A scooter must sense whether a foot is on its deck. This piece lifts the foot plate, seals the hole beneath it, and blocks a light beam when the plate goes down.

Take the deck's surface as zero, up positive. The plate's underside rests at 6.5 mm and moves down 1.5 mm, where it meets a hard stop. Plate and mat weigh about 0.2 kg and rest on two of these pieces. The hole is 18 mm through the first 2.5 mm of plastic, then narrows from 17.8 to 17.5 mm through 3 mm of cast metal, ending at -5.5 mm. Below, on the same centre, stands a light gate with a 5 mm gap. Its beam is 0.5 mm high, from -10.75 to -10.25 mm.

Rain and grit come from above, at down to -10 °C. Each scooter has four, so 120,000 a year.

Silicone stays soft in the cold, and pressing it in one piece joins spring, seal and shutter. A cone with a wall of about 1.2 mm does the springing. It stands 6.8 mm high when free, so the plate presses it by 0.3 mm and has no rattle.

A 22 mm flange lies on the deck. The 18 mm skirt fills both holes and is squeezed slightly in the metal one. A 19 mm bead snaps under the 17.5 mm edge and catches by 0.75 mm all round. It is soft enough to strip through the mould's 18 mm ring, which forms the skirt and holds the bead by 0.5 mm all round.

The pin's end is set by the beam. At rest it stands at -9.7 mm, 0.55 mm above the beam. At full travel it is at -11.2 mm, 0.45 mm past the lower edge, so the beam is fully covered. The pin tapers to 3.5 mm and keeps 0.75 mm of air on each side in the gate.

The part in build123d (millimetres):

```python
"""Dome. It seals shell and chassis like a grommet; its pin drops into the light gate. Drawn 0.3 into the foot plate, which it lifts. The deck's surface is at z = 17."""

from build123d import *

CHASSIS_TOP = 14.5
PLATE = 3
CEILING = CHASSIS_TOP - PLATE
WELL_Z = 17
MAT_TOP = 30
MAT_T = 4
FOOT_T = 2.5
DOME_HOLE = 18
DOME_DIMPLE = 2.5
GATE_Z = -2
FOOT_TOP = MAT_TOP - MAT_T
SIDE = Plane.XZ


def outline(*corners):
    """A flat face through (u, v) or (u, v, corner radius)."""
    with BuildSketch() as flat:
        with BuildLine():
            Polyline(*[c[:2] for c in corners], close=True)
        make_face()
        for u, v, r in (c for c in corners if len(c) > 2):
            fillet(flat.vertices().sort_by_distance((u, v, 0))[0], r)
    return flat.face()


def turned(*corners):
    return Solid.revolve(SIDE * outline(*corners), 360, Axis.Z)


r, top, tip = DOME_HOLE / 2, FOOT_TOP - FOOT_T + 0.3, GATE_Z + 9.6
with BuildPart() as dome:
    add(turned((0, top - DOME_DIMPLE), (1, top - DOME_DIMPLE), (1.2, top), (3.5, top), (r - 0.5, WELL_Z + 1.2), (r + 2, WELL_Z + 1.2, 0.5), (r + 2, WELL_Z), (r, WELL_Z), (r, CEILING), (r + 0.5, CEILING), (r - 0.3, CEILING - 1.5),
               (r - 1, CEILING - 1.5), (r - 1.2, WELL_Z + 0.3), (3, top - 1.4), (2.1, top - 1.6), (1.75, tip), (0, tip)))

result = dome.part
```
